The head of a camera mast's post needs stiffening, and this is the part for it: two per robot, 80 a year.

The post is 25 mm square steel tube and leans 7.5° outboard. A 3 mm steel seat plate lies across its top and carries a camera hood, whose camera stands 48 outboard of the post's axis. Seen from outboard, the seat slopes 4° along the hood's length. The hood's front edge is 120 ahead of the post's axis, and people will press on it with up to 100 N. Alone, the post's 25 mm width is too narrow a root for that.

Your part goes on the post's flat outer face, directly under the seat. A 3 mm rib, 48 high, will stand on the middle of its outer side and support the seat's overhang. Everything gets welded and painted as one mast.

100 N at 120 mm is 12 Nm, which tries to rock the seat on the post. Over the post's own 25 mm the welds would see 12 / 0.025 = 480 N at each edge. A plate 56 wide under the seat brings that down to 214 N.

So the part is a flat plate, 56 wide and about 92 high, in 3 mm S235 like the seat. It is laser-cut and later coated with the mast. The height takes the 48 mm rib and leaves more than 40 mm below it for welds along the post.

Its top edge is cut at 4°, nearly 4 mm higher at one side than at the other, so that it meets the sloping seat without a wedge-shaped gap along its width. The edge is square to the plate, so the post's lean leaves 3 × tan 7.5° = 0.4 mm open at the outer face, which the weld fills. The lower corners are rounded to 10 mm. Being flat, the plate can be turned over, and one pattern fits both posts.

CAD program (build123d, mm):

```python
"""Cheek."""

import math
from build123d import *

def sin(degrees):
    return math.sin(math.radians(degrees))


def cos(degrees):
    return math.cos(math.radians(degrees))


def tan(degrees):
    return math.tan(math.radians(degrees))


SHEET = 3
SPLAY = 7.5
HOOD_TILT = 4
CHEEK = (56, 92)


def outline(*points):
    """A face through these corners; a third number rounds that corner, or chamfers it if negative."""
    corners, ends = [Vector(*p[:2]) for p in points], []
    for k, at in enumerate(corners):
        size = points[k][2] if len(points[k]) > 2 else 0
        a, b = (corners[k - 1] - at).normalized(), (corners[(k + 1) % len(corners)] - at).normalized()
        half = a.get_angle(b) / 2
        back = size / tan(half) if size > 0 else -size
        ends.append((at + a * back, at + (a + b).normalized() * size * (1 / sin(half) - 1) if size > 0 else None, at + b * back))
    with BuildSketch() as sketch:
        with BuildLine():
            for k, (start, crown, end) in enumerate(ends):
                if (start - ends[k - 1][2]).length > 1e-6:
                    Line(ends[k - 1][2], start)
                if crown is not None:
                    ThreePointArc(start, crown, end)
                elif (end - start).length > 1e-6:
                    Line(start, end)
        make_face()
    return sketch.sketch


POST_BEVEL = math.degrees(math.atan(tan(HOOD_TILT) / cos(SPLAY)))

w, rise = CHEEK[0] / 2, CHEEK[0] / 2 * tan(POST_BEVEL)
with BuildPart() as part:
    extrude(outline((-w, -rise), (-w, -CHEEK[1], 10), (w, -CHEEK[1], 10), (w, rise)), SHEET)

result = part.part
```
